Heights here count from the arm's top face under a quadcopter motor. The shaft joins the propeller to two bearings of 3 mm bore, whose outer ends lie at z = 1.7 and 10.3, and must slide into them by hand. A spring washer, 5 mm across, needs 0.2 mm of room above the upper one. An M2 x 4 screw enters the lower end, and its head holds the rotor down. The bell has a 5.5 mm bore and a hub from z = 11.6 to 14.8. On it sits a propeller with a 5.1 mm bore, up to z = 21.2, under an M5 nut 5 mm high. The shaft turns at up to 33,000 rpm with 0.05 N m and 6 N of pull, and a strike adds 50 N sideways at z = 18. Plan for 4,000 a year.

A strike bends the journal most at the upper bearing: 50 x 9 = 450 N mm on 3 mm of steel is about 170 MPa. 42CrMo4 carries that. The M2 hole ends at z = 7.7, so the journal is solid there.

The piece is turned, then the journal is ground to 2.99 h6. That is always smaller than the bearing bore, so nothing has to be pressed through the balls. A 5.2 mm shoulder at z = 10.5 leaves the washer its 0.2 mm and is held to ±0.01 mm.

Above it a 6.8 mm collar squares the bell, and a 5.53 mm seat presses into the 5.5 mm bore. The propeller nut clamps propeller and bell down on the same collar. The M5 end runs to z = 28, 1.8 mm past the nut, so the nut's locking insert is fully on thread. A 2.5 mm hole, 8 mm deep, lightens the top.

The part in build123d (millimetres):

```python
"""Motor shaft. Journal, collar, press seat for the bell, and the M5 end for a propeller with a 5 mm bore."""

from build123d import *

TUBE_TOP = 10.3
BEARING_BORE = 3
LOW_BEARING = 1.7
SHAFT_END = LOW_BEARING                                                   # the screw seats on the shaft; its head carries the thrust
END_PLAY = 0.2
WASHER_D = 5
SHOULDER_Z = TUBE_TOP + END_PLAY
HUB_Z = 11.6
JOURNAL_PLAY = 0.01                                                       # ground h6 from this size, the journal slides through both MR63 bores
JOURNAL_D = BEARING_BORE - JOURNAL_PLAY
SHOULDER_D, COLLAR_D, COLLAR_Z, PRESS_D, PRESS_TOP = WASHER_D + 0.2, 6.8, 10.8, 5.53, 14.4
PROP_THREAD = 5
SHAFT_TOP = 28
HOLLOW_D = 2.5
HOLLOW_L = 8
SHAFT_TAPPED, SHAFT_DRILLED, M2_CORE, LEAD_IN = 4.8, 6, 1.6, 0.3


def rounded(corners):
    """A closed outline through corners (x, y, radius)."""
    turn = sum(a[0] * b[1] - b[0] * a[1] for a, b in zip(corners, corners[1:] + corners[:1]))
    with BuildSketch() as outline:
        Polygon(*[c[:2] for c in (corners if turn > 0 else corners[::-1])], align=None)
        for x, y, radius in corners:
            if radius:
                fillet(outline.vertices().sort_by_distance((x, y, 0))[0], radius)
    return outline.sketch


def turned(profile):
    """The half section (radius, height) of a round piece."""
    return Plane.XZ * rounded([(r, z, 0) for r, z in profile])


with BuildPart() as shaft:
    revolve(turned([(0, SHAFT_END), (JOURNAL_D / 2 - 0.15, SHAFT_END), (JOURNAL_D / 2, SHAFT_END + 0.15), (JOURNAL_D / 2, SHOULDER_Z), (SHOULDER_D / 2, SHOULDER_Z), (SHOULDER_D / 2, COLLAR_Z),
                    (COLLAR_D / 2, COLLAR_Z), (COLLAR_D / 2, HUB_Z), (PRESS_D / 2, HUB_Z), (PRESS_D / 2, PRESS_TOP - LEAD_IN), (PROP_THREAD / 2, PRESS_TOP + 0.2),
                    (PROP_THREAD / 2, SHAFT_TOP - 0.5), (PROP_THREAD / 2 - 0.5, SHAFT_TOP), (0, SHAFT_TOP)]), Axis.Z)
    with Locations((0, 0, SHAFT_TOP)):
        Hole(HOLLOW_D / 2, HOLLOW_L)
    with Locations(Location((0, 0, SHAFT_END), (180, 0, 0))):
        CounterBoreHole(M2_CORE / 2, 2 / 2, SHAFT_TAPPED, SHAFT_DRILLED)

result = shaft.part
```
